- Closes a robot's greased wheel gearbox and carries the motor outside. One a year.
- Datum: output axis on the joint face; x forward, y up, mm.
- Shafts at (0, 0) and (0, 52.5) end in 12 × 28 × 8 bearings standing 8 past the joint, each with a 1.4 wave washer behind. Loads: 900 N and 550 N.
- Motor at (−48.5, 36.7): 22 spigot, 3 high; four M5 threads on a 56 circle; 10 × 22 × 7 shaft seal.
- A 10 mm sliding rail passes through at (54, 0).
- The outline follows the case rim. Its M5 threads: (34, −41), (50, 28), (±37, 90), (−54, −10), (−34, −41). Its 4 mm dowels: (51, −20), (−60, 70).
- A 6 mm magnet on the output shaft ends 10 past the joint. An outside sensor, with M3 screws at (0, ±21), reads it from 2 mm.
- The joint is sealed with sealant, but must reopen.

Everything here depends on bore positions, so the lid is milled from 6061-T6 in one setting from the joint face. A casting would need the same machining and a pattern for one piece.

The plate is 12 mm thick. Bearing pockets 9.4 mm deep take the 8 mm bearing and its washer, and leave a 2.6 mm floor. At the output axis a 12 mm bore goes down to 11 mm. The last 1 mm of aluminium seals the grease in and lets the magnet's field through.

One 22 mm through bore centres the motor's spigot and holds the seal. The motor's screws go in from the gear side, with heads sunk 5.5 mm so that the gears pass over them.

One dowel has a round hole. The other has a 4 × 5 mm slot pointing at the first, so an error in their distance does not stop the lid seating. Two M5 threads take jacking screws that break the sealant.

The model, in build123d:

```python
"""Right gear lid."""

import math
from functools import cache
from build123d import *

SIDES = (-1, 1)  # both ways from a middle
EDGE = 0.5  # lead-in on bores
SLIP = 0.01
CLEAR = {3: 3.4, 4: 4.5, 5: 5.5, 6: 6.6, 8: 9}  # ISO 273 clearance holes
LID_T = 12
PINION, LAY_GEAR = (1, 17, 0), (1, 85, 0)  # module, teeth, shift
LAY_PINION, OUTPUT_GEAR = (1.25, 14, 0.3), (1.25, 70, -0.3)
FIRST_CENTRES, MOTOR_DIP = PINION[0] * (PINION[1] + LAY_GEAR[1]) / 2, 18
AXLE, LAY, SHIFT = (0, 0), (0, LAY_PINION[0] * (LAY_PINION[1] + OUTPUT_GEAR[1]) / 2), (54, 0)
MOTOR = (-FIRST_CENTRES * math.cos(math.radians(MOTOR_DIP)), LAY[1] - FIRST_CENTRES * math.sin(math.radians(MOTOR_DIP)))
LID_SCREWS = [(34, -41), (50, 28), (37, 90), (-37, 90), (-54, -10), (-34, -41)]  # M5
JACK_SCREWS = [(44, -31), (-48, 81)]  # M5 threads that push the lid off its sealant
DOWELS = [(51, -20), (-60, 70)]
DOWEL_D = 4
DOWEL_FLOAT = 0.5  # room each way along the slot that takes the second dowel in the lid
SENSOR_SCREWS = [(0, -21), (0, 21)]  # M3
SHIFT_WALL, SHIFT_FLAT, SHIFT_CORNER = SHIFT[0] + 18, 8, 10  # the flat front of the case: x, half width and corner radius
CASE_RIM = [(*AXLE, 52), (*LID_SCREWS[0], 7), *((SHIFT_WALL - SHIFT_CORNER, side * SHIFT_FLAT, SHIFT_CORNER) for side in SIDES), (*LID_SCREWS[2], 7), (*LAY, 51), (*LID_SCREWS[3], 7), (*MOTOR, 41), (*LID_SCREWS[5], 7)]
B6001 = (12, 28, 8)
MOTOR_SEAL = (10, 22, 7)
WAVE = (23, 27.6, 0.3, 1.4)  # both lid bearings float on wave washers: bore, outside, sheet, working height
MAGNET_ROOM = (12, LID_T - 1)
MOTOR_PCD = 56
MOTOR_SINK = (9.5, 5.5)
SHIFT_D = 10


def outline(corners, inset=0):
    """A face from anticlockwise corners (x, y) or (x, y, radius), moved in by inset."""
    points = [Vector(*c[:2]) for c in corners]
    edges, ends = [], []
    for k, c in enumerate(corners):
        a, b = (points[k] - points[k - 1]).normalized(), (points[(k + 1) % len(points)] - points[k]).normalized()
        turn = math.atan2(a.cross(b).Z, a.dot(b))
        left = Vector(-a.Y - b.Y, a.X + b.X).normalized()
        p = points[k] + left * inset / math.cos(turn / 2)
        r = c[2] - math.copysign(1, turn) * inset if len(c) > 2 and c[2] else 0
        run = r * abs(math.tan(turn / 2))
        ends.append((p - a * run, p + left * math.copysign(r, turn) * (1 / math.cos(turn / 2) - 1), p + b * run))
    for k, (start, mid, end) in enumerate(ends):
        if (start - ends[k - 1][2]).length > 1e-6:
            edges.append(Edge.make_line(ends[k - 1][2], start))
        if (end - start).length > 1e-6:
            edges.append(Edge.make_three_point_arc(start, mid, end))
    return Face(Wire(edges))


def belt(circles):
    """The face inside a band laid anticlockwise round circles (x, y, radius)."""
    following = circles[1:] + circles[:1]
    normals = [math.atan2(b[1] - a[1], b[0] - a[0]) - math.acos((a[2] - b[2]) / math.dist(a[:2], b[:2])) for a, b in zip(circles, following)]

    def on(c, angle):
        return (c[0] + c[2] * math.cos(angle), c[1] + c[2] * math.sin(angle))

    edges = []
    for k, (a, b) in enumerate(zip(circles, following)):
        start, sweep = normals[k - 1], (normals[k] - normals[k - 1]) % math.tau
        edges += [Edge.make_three_point_arc(*(on(a, start + f * sweep) for f in (0, 0.5, 1))), Edge.make_line(on(a, normals[k]), on(b, normals[k]))]
    return Face(Wire(edges))


def ring_of(pcd, count, start=0):
    return [(pcd / 2 * math.cos(a), pcd / 2 * math.sin(a)) for a in (math.radians(start + 360 * k / count) for k in range(count))]


def about(centre, spots):
    return [(centre[0] + x, centre[1] + y) for x, y in spots]


def pins(d, z0, z1, spots=((0, 0),), plane=Plane.XY, mode=Mode.ADD):
    """Cylinders along the plane's z."""
    with Locations(*[plane.location * Pos(x, y, (z0 + z1) / 2) for x, y in spots]):
        Cylinder(d / 2, abs(z1 - z0), mode=mode)


def holes(d, z0, z1, spots=((0, 0),), plane=Plane.XY):
    pins(d, z0, z1, spots, plane, Mode.SUBTRACT)


def seat(d, mouth, floor, spot=(0, 0), plane=Plane.XY):
    """A bore with a lead-in at its mouth."""
    way = math.copysign(EDGE, floor - mouth)
    shape = outline([(0, mouth), (d / 2 + EDGE, mouth), (d / 2, mouth + way), (d / 2, floor), (0, floor)])
    add(plane.location * Pos(*spot) * Solid.revolve(Plane.XZ * shape, 360, Axis.Z), mode=Mode.SUBTRACT)


MOTOR_SCREWS = ring_of(MOTOR_PCD, 4, 45)
LID_FLOOR = -B6001[2] - WAVE[3]


def dowel_slot_face():
    """It points at the first dowel, which locates the lid; the second only keeps it from turning."""
    first, second = (Vector(*spot) for spot in DOWELS)
    ends = [second + (second - first).normalized() * way * DOWEL_FLOAT for way in SIDES]
    return belt([(end.X, end.Y, DOWEL_D / 2) for end in ends])


@cache
def make_right_gear_lid():
    with BuildPart() as lid:
        extrude(belt(CASE_RIM), LID_T, dir=(0, 0, -1))
        for spot in (AXLE, LAY):
            seat(B6001[1] + SLIP, 0, LID_FLOOR, spot)
        holes(MAGNET_ROOM[0], -MAGNET_ROOM[1], 0)
        seat(MOTOR_SEAL[1], 0, -LID_T, MOTOR)
        seat(SHIFT_D, 0, -LID_T, SHIFT)
        holes(CLEAR[5], -LID_T, 0, LID_SCREWS + about(MOTOR, MOTOR_SCREWS))
        holes(MOTOR_SINK[0], -MOTOR_SINK[1], 0, about(MOTOR, MOTOR_SCREWS))
        holes(DOWEL_D, -LID_T, 0, DOWELS[:1])
        extrude(dowel_slot_face(), LID_T, dir=(0, 0, -1), mode=Mode.SUBTRACT)
        holes(3, -LID_T, 0, SENSOR_SCREWS)
        holes(5, -LID_T, 0, JACK_SCREWS)
    return lid.part


result = make_right_gear_lid()
```
